Under a floor robot's 4 mm steel base plate, pairs of these parts hold the pins of lifting links. One pair carries the squeegee and two pairs the brush deck.
- Two 8 mm pins, one above the other, 35 and 75 mm below the plate's underside. They are pushed in by hand at assembly.
- The links swing between the two parts of a pair, 51.2 mm apart.
- Worst load, when the squeegee catches on the floor: 305 N along the robot on the lower pin, and 205 N the other way on the upper, for each part.
- The place is splashed with detergent.
- The floor is 172 mm below the plate; stay at least 70 mm above it.
- 6,000 a year, for all three pairs.

The load lies in the plane of the part, so a flat plate is enough. It is laser-cut from 4 mm mild steel, needs no bend, and is welded under the base plate and powder coated with it.

The shape follows the bending moment: 48 mm wide at the plate and 26 at the foot, 88 mm long. The weakest place is across the upper hole, where 305 N × 40 mm gives 12.2 N m. The section there is 39 mm wide less the hole, so the stress is about 12 MPa. That leaves room for shocks.

Both holes are 8.3 mm, which lets the pins pass after coating. The lower corners have a 10 mm radius round the pin.

A 14 mm wide tab on top enters the base plate by 3.5 mm. It sets the place before welding and stays under the upper surface. The part is symmetrical, so one cut shape serves both sides of every pair.

CAD program (OpenSCAD, mm):

```openscad
// Link lug, drawn lying flat: y points up, and y = 0 is the base plate's underside.
// FRAME_Z, UNDER_Z and LINK_Z are heights above the floor.

$fn = 96;

PLATE = 4;
FRAME_Z = 176;  // top of the base plate
UNDER_Z = FRAME_Z - PLATE;
PIN_HOLE = 8.3;
LINK_Z = [97, 137];  // pins on the frame

TAB_W = 14;
TOP_W = 48;
END_W = 26;
END_Y = LINK_Z[0] - 13 - UNDER_Z;
END_R = 10;
eps = 0.01;

// The lug's sides lean inwards, down to two rounded corners.
module outline() {
    lean = atan((TOP_W - END_W) / 2 / -END_Y);
    corner_x = END_W / 2 - END_R * tan((90 - lean) / 2);

    hull() {
        polygon([[-TOP_W / 2, 0], [0, END_Y / 2], [TOP_W / 2, 0]]);
        for (x = [-corner_x, corner_x])
            translate([x, END_Y + END_R])
                circle(r = END_R);
    }
}

module tab() {
    translate([-TAB_W / 2, -eps])
        square([TAB_W, PLATE - 0.5 + eps]);
}

linear_extrude(height = PLATE)
    difference() {
        union() {
            outline();
            tab();
        }
        for (z = LINK_Z)
            translate([0, z - UNDER_Z])
                circle(d = PIN_HOLE);
    }
```
